A radio beacon and a flasher ride on opposite sides of a sphere's clamp ring; each needs one of these, so 40 a year.

Datum: the sphere's axis, y toward the tube, x along it, z = 0 at the tube's axis, mm. The tube is 43 in diameter with its axis at y = 315, and weighs 1.25 kg. Launching jolts it at 3 g. It is held with nylon cable ties, 7.6 by 1.6, and must come off on deck without touching the ring.

The part hangs under the ring on two of its M6 bolts, at (±71.7, 267.6). Those bolts also hold the sphere shut, so their force must not depend on this part: a metal sleeve 10 in diameter round each carries it, cut 0.2 shorter than the part is thick. The bolts' heads are below the part, each on a washer 12 in diameter. The shell fills a radius of 261. The part stays in sea water for a year.

The bolts clamp through their sleeves, so the holder itself carries only the tube: 1.25 × 9.81 × 3 = 37 N. Acetal is enough, and keeps the tube off the titanium.

I mill it from plate, 25 thick and 200 long. The sleeves pass through holes of 10.2. As they are 0.2 shorter than the holder, the bolts nip it before they bear on metal. Most of the back follows a radius of 263.5 and clears the shell by 2.5.

The tube lies in a groove 3 deep, cut with a ball mill, which bears on nearly 22 of the 25 height. Behind it are five slots, 14 by 5, for the ties; a web of 4 remains between slot and groove. Three slots take the working ties, and the outer two take spare ones in case a tie fails. Cutting the ties frees the tube.

CAD program (FreeCAD, mm):

```python
"""Tube holder. Drawn about the sphere's axis, on the +y side, with the tube's axis at z = 0."""

import math
import FreeCAD as App
import Part
from FreeCAD import Vector

BOLT_R = 277
FIRST_BOLT = 15
CLEAR_R = 263.5  # the holder keeps outside this circle round the shell
TUBE_D = 43
TUBE_Y = 315
HOLDER_L, HOLDER_T, HOLDER_BACK, HOLDER_WEB = 200, 25, 252, 4
HOLDER_HOLE_D = 10.2
TIE_SLOT_L = 14
TIE_SLOT_W = 5
TIE_X, STRAP_X = (-45, 0, 45), (-82, 82)
HOLDER_FRONT = TUBE_Y - TUBE_D / 2 + 3
SIDES = (1, -1)


def polar(r, angle):
    return r * math.cos(math.radians(angle)), r * math.sin(math.radians(angle))


def bore(points, d, depth, way=(0, 0, -1)):
    """Holes of diameter d that start at the points and run that way."""
    return [Part.makeCylinder(d / 2, depth, Vector(*p), Vector(*way)) for p in points]


def at_height(points, z):
    return [(x, y, z) for x, y in points]


def slot(x, y):
    """A tie slot through the holder, long in x, centred at x, y."""
    r = TIE_SLOT_W / 2
    c = TIE_SLOT_L / 2 - r
    z = -HOLDER_T / 2
    a, b = Vector(x - c, y - r, z), Vector(x + c, y - r, z)
    d, e = Vector(x + c, y + r, z), Vector(x - c, y + r, z)
    wire = Part.Wire([
        Part.LineSegment(a, b).toShape(),
        Part.Arc(b, Vector(x + c + r, y, z), d).toShape(),
        Part.LineSegment(d, e).toShape(),
        Part.Arc(e, Vector(x - c - r, y, z), a).toShape(),
    ])
    return Part.Face(wire).extrude(Vector(0, 0, HOLDER_T))


HOLDER_SLOT_Y = TUBE_Y - TUBE_D / 2 - HOLDER_WEB - TIE_SLOT_W / 2

holder = Part.makeBox(HOLDER_L, HOLDER_FRONT - HOLDER_BACK, HOLDER_T,
                      Vector(-HOLDER_L / 2, HOLDER_BACK, -HOLDER_T / 2))
cuts = [Part.makeCylinder(CLEAR_R, HOLDER_T, Vector(0, 0, -HOLDER_T / 2))]
cuts += [slot(x, HOLDER_SLOT_Y) for x in TIE_X + STRAP_X]
cuts += bore([(-HOLDER_L / 2, TUBE_Y, 0)], TUBE_D, HOLDER_L, (1, 0, 0))
cuts += bore(at_height([polar(BOLT_R, 90 + s * FIRST_BOLT) for s in SIDES], HOLDER_T / 2), HOLDER_HOLE_D, HOLDER_T)
for c in cuts:
    holder = holder.cut(c)

result = holder
Part.show(result)
```
